- Needed: a mount for the servo that turns a figure's head, 40 a year.
- Datum: the servo's shaft, at the top of the shoulder bar. The case lies to the right of the shaft.
- Servo: case 40 x 20, its middle 10 mm from the shaft; it hangs 28 mm below its lugs. Its lead, 1.3 mm thick, leaves the middle of the case's right-hand end, 4 mm above the bottom. M3 screws on 48 x 10. The lugs' underside must lie 4 mm above the bar.
- The bar's front face is 27 mm behind the shaft, and the bar is 30 deep. The mount is welded to it.
- Two posts stand on the bar with their inner faces 37 mm to each side of the shaft.
- A chest cover leaves 55 mm in front of the bar.
- Load: 83 N from the link, fore and aft, 19 mm above the lugs' underside.
- There is no room for nuts or a spanner below.

The lugs must sit 4 mm above the bar, so a flat 4 mm plate laid on the bar gives the height without a bend. Tapped in mild steel, it also holds eight turns of M3 thread, so no nuts are needed.

The servo drops through a 40.6 x 21 window and is screwed from above. The window is only 0.6 mm longer than the case, which is 0.7 too little for the 1.3 mm lead that must pass at the case's end. So the window has a notch 4 wide and 3 deep in the middle of its right-hand end, between the lug screws. That leaves 18.4 mm of width there, so the weakest section stays where it is. The plate reaches 41 mm behind the shaft and so laps the bar by 14 for its weld. There it narrows to 53 mm, which leaves 5 mm to the right-hand post. In front it widens to 62, to get round the lug screws.

The link's pull bends it with 83 x 21 = 1.7 N·m. The weakest section is at the rear lug screws, where the window and the tapped holes leave 15.4 mm of width. That gives 42 MPa.

CAD program (FreeCAD, mm):

```python
"""Servo shelf. The origin is the turn servo's shaft."""

import FreeCAD as App
import Part
from FreeCAD import Vector

SERVO = {"long": 40, "wide": 20, "below": 28, "above": 10, "flange": (54, 2.5), "offset": 10, "horn": (12.5, 15.5), "screw": 3,
         "holes": [(a * 24, b * 5) for a in (-1, 1) for b in (-1, 1)]}
SHELF = 4
TURN_LINK = 37
LEAD_NOTCH = (3, 4)                      # deep and wide, in the window's end: the servo's lead passes there


def round_corners(solid, radius):
    """Fillet all the upright edges of a plate."""
    return solid.makeFillet(radius, [e for e in solid.Edges if e.BoundBox.ZLength > SHELF / 2])


def rounded_block(x, long, wide, radius):
    """A block as high as the shelf, centred on (x, 0), with rounded corners."""
    block = Part.makeBox(long, wide, SHELF, Vector(x - long / 2, -wide / 2, 0))
    return round_corners(block, radius)


def servo_window(size, d):
    """The cut-out for a servo whose shaft is at the origin and whose case lies toward -x."""
    window = rounded_block(-size["offset"], size["long"] + 0.6, size["wide"] + 1, 0.5)
    holes = [Part.makeCylinder(d / 2, SHELF, Vector(x - size["offset"], y, 0)) for x, y in size["holes"]]
    return [window] + holes


plan = [(-41, -16), (21, -16), (21, TURN_LINK + 4), (-32, TURN_LINK + 4), (-32, 22), (-41, 16)]
outline = Part.makePolygon([Vector(x, y, 0) for x, y in plan + plan[:1]])
shelf = round_corners(Part.Face(outline).extrude(Vector(0, 0, SHELF)), 3)

for cutter in servo_window(SERVO, 3):
    shelf = shelf.cut(cutter)
shelf = shelf.cut(rounded_block(-SERVO["offset"] - SERVO["long"] / 2 - 0.3, 2 * LEAD_NOTCH[0], LEAD_NOTCH[1], 0.5))

result = shelf.removeSplitter()
Part.show(result)
```
